We need the right-hand end wall of a polished table-top coin cabinet, 50 a year. Heights are from the table, depths from the cabinet's front.

- Bottom: 18 thick, reaching 9 past the wall's inner face. Top: underside at 232; its lower 9 mm also reaches 9 past that face, then slopes out at 45° to the upper outer edge at 250.
- The outer face lies 18 outside the inner one.
- Lippings 3 thick cover the front edge (14.5 to 17.5) and the rear edge (427 to 430). A sliding door passes in front.
- Back panel: a 4 mm tongue at depth 416, entering 5.8.
- Thirteen tray runners, 4 high and 383 long with round ends, from depth 33, let in 3. Pitch 16.4, the middle one at 126.75.
- A handle outside, on M4 screws at depths 170 and 260, heights 112 and 138, into T-nuts (barrel 5.5 x 8, flange 15 x 1). It lifts with 500 N, 37 mm out.

Humidity runs from 35 to 65 %.

A solid board over 400 mm wide would swell and shrink by millimetres between 35 and 65 % humidity, so this is 18 mm mahogany-faced plywood, cut on the router and polished. It runs from depth 17.5 to 427, between the lippings.

The lower edge has a 9 mm rebate for the bottom. The upper edge has a rebate that ends in a 45° mitre, so no plies show at the corner; its tip keeps a 0.2 mm land instead of a feather edge.

All housings are cut from the inner face: a groove 4.2 wide and 6 deep for the back, and thirteen slots 4.2 high and 3 deep, with round front ends as the cutter leaves them.

Some runners cross the T-nuts. The nuts therefore sit in 16 mm counterbores 4.5 deep, which puts their flanges 0.5 below the runners. The handle then pulls each flange against 13.5 mm of board instead of pulling on a thread in wood.

CAD program (CadQuery, mm):

```python
"""Right end. Its inner face lies on z = 0 and y is the height from the table.

The board is drawn with x as the depth from the cabinet's front; the last line mirrors it, so in the result the depth is -x.
"""

import cadquery as cq

DEPTH = 430
HEIGHT = 250
BOARD = 18
LIPPING = 3
FIT = 0.2  # room for glue
PLAY = 0.5  # wood running on wood
LAP = 9  # corner rebates, mitred at the top
LAND = 0.2
HOUSING = 6
BACK, BACK_INSET = 6, 8
BACK_TONGUE = 4
BAY_FRONT, BAY_REAR = 30, DEPTH - BACK_INSET - BACK
PARTITION_FRONT, BOARD_REAR = BAY_FRONT + LIPPING, DEPTH - LIPPING
TONGUE = 6
TRACK_Y, TRACK_W = 7, TONGUE + PLAY
RIGHT_FRONT = TRACK_Y + TRACK_W + 2 * PLAY  # the right end stops behind the track
TRAYS, PITCH = 13, 16.4
TRAY_H = 15.5
RUNNER_H = 4
RUNNER_IN = 3
RUNNER_L = BAY_REAR - PARTITION_FRONT
GUIDE_TOP = TRAY_H - 4
RUNNER_Z = HEIGHT / 2 - TRAY_H / 2 + GUIDE_TOP - RUNNER_H / 2  # the middle one
POST_PITCH = 90
PLATE_SCREW_PITCH = 26
PLATE_CLEAR = 4.3
TEE_D, TEE_L, TEE_FLANGE, TEE_FLANGE_T = 5.5, 8, 15, 1  # an M4 T-nut's barrel and flange
TEE_SINK, TEE_SINK_L = TEE_FLANGE + 1, RUNNER_IN + TEE_FLANGE_T + PLAY  # it lies deeper than the runners
TEE_HOLE_L = TEE_SINK_L + TEE_L + PLAY


def row(count, pitch, middle=0):
    return [middle + (i - (count - 1) / 2) * pitch for i in range(count)]


RUNNER_ZS = row(TRAYS, PITCH, RUNNER_Z)
TEE_NUTS = [(y, z) for y in row(2, POST_PITCH, DEPTH / 2) for z in row(2, PLATE_SCREW_PITCH, HEIGHT / 2)]


def end_section(front, rear):
    """An end's section, x from front to rear and y up: a rebate below, a rebated mitre above."""
    return (
        cq.Workplane("YZ", origin=(front, 0, 0))
        .polyline([(0, -BOARD), (HEIGHT - LAND, -BOARD), (HEIGHT - LAND, LAND - BOARD), (HEIGHT - LAP, LAP - BOARD),
                   (HEIGHT - BOARD, LAP - BOARD), (HEIGHT - BOARD, 0), (BOARD, 0), (BOARD, LAP - BOARD), (0, LAP - BOARD)])
        .close()
        .extrude(rear - front)
    )


def end_board(front):
    return (
        end_section(front, BOARD_REAR)
        .copyWorkplane(cq.Workplane("XY"))
        .moveTo(BAY_REAR, 0)
        .rect(BACK_TONGUE + FIT, HEIGHT, centered=False)
        .cutBlind(-HOUSING)
        .pushPoints([(PARTITION_FRONT + RUNNER_L / 2, z) for z in RUNNER_ZS])
        .slot2D(RUNNER_L + RUNNER_H + FIT, RUNNER_H + FIT)
        .cutBlind(-RUNNER_IN)
        .pushPoints(TEE_NUTS)
        .cboreHole(PLATE_CLEAR, TEE_SINK, TEE_SINK_L)
        .pushPoints(TEE_NUTS)
        .hole(TEE_D, TEE_HOLE_L)
    )


result = end_board(RIGHT_FRONT + LIPPING).mirror("YZ")
```
